Two satellite antennas stand on a vehicle's roof, each on one of these, so 400 a year. The antenna weighs 0.4 kg, is 152 mm wide and has a 5/8-11 thread 18 mm deep in the middle of its underside. Its cable plug hangs 8 mm below that underside, 55 mm off the axis, and the cable must turn away beneath it. Below is a 4 mm steel plate with three M4 threads on a 40 mm circle. The antenna's seat may stand at most 100 mm above this plate. Somebody may push the antenna sideways with 100 N. It is used outdoors.

One turned piece joins the two threads: a flange, a stem and a stud. In 6061 it is light and needs no paint on its thread.

The seat stands 52 mm above the plate. That leaves 44 mm under the plug for the cable to bend, and stays well under the limit.

The flange is 55 mm wide and 5 mm thick. Its three 4.5 mm holes leave the screw heads 4 mm clear of the 25 mm stem. That stem also gives the antenna a flat shoulder to tighten against.

The weakest place is the 12.6 mm relief under the thread. 100 N about 35 mm above it give 3.5 N m, or 18 MPa. The stud reaches 16 mm into the 18 mm thread, so the antenna seats before the stud bottoms.

The model, in CadQuery:

```python
"""Antenna stem."""

import cadquery as cq

CLEAR = {3: 3.4, 4: 4.5, 5: 5.5, 6: 6.6, 8: 9, 10: 10.5, 16: 17}
STEM_CIRCLE = 40
STEM_H = 52
STUD_D = 15.875
STEM_SECTION = [(0, 0), (55, 0, 0.5), (55, 5, 0.5), (25, 5), (25, STEM_H, 1), (12.6, STEM_H), (12.6, STEM_H + 4), (STUD_D, STEM_H + 4), (STUD_D, STEM_H + 16, 1.5), (0, STEM_H + 16)]


def corners(section):
    """Radius and height of each corner of a turned section of (diameter, height, chamfer)."""
    points, out = [cq.Vector(p[0] / 2, p[1]) for p in section], []
    for k, (p, given) in enumerate(zip(points, section)):
        near = (points[k - 1], points[(k + 1) % len(points)])
        out += [p + (q - p).normalized() * given[2] for q in near] if len(given) > 2 else [p]
    return [(p.x, p.y) for p in out]


part = (
    cq.Workplane("XZ")
    .polyline(corners(STEM_SECTION))
    .close()
    .revolve(360, (0, 0, 0), (0, 1, 0))
)

result = (
    part.copyWorkplane(cq.Workplane("XY", origin=(0, 0, STEM_SECTION[2][1])))
    .polarArray(STEM_CIRCLE / 2, 90, 360, 3)
    .hole(CLEAR[4], STEM_SECTION[2][1])
)
```
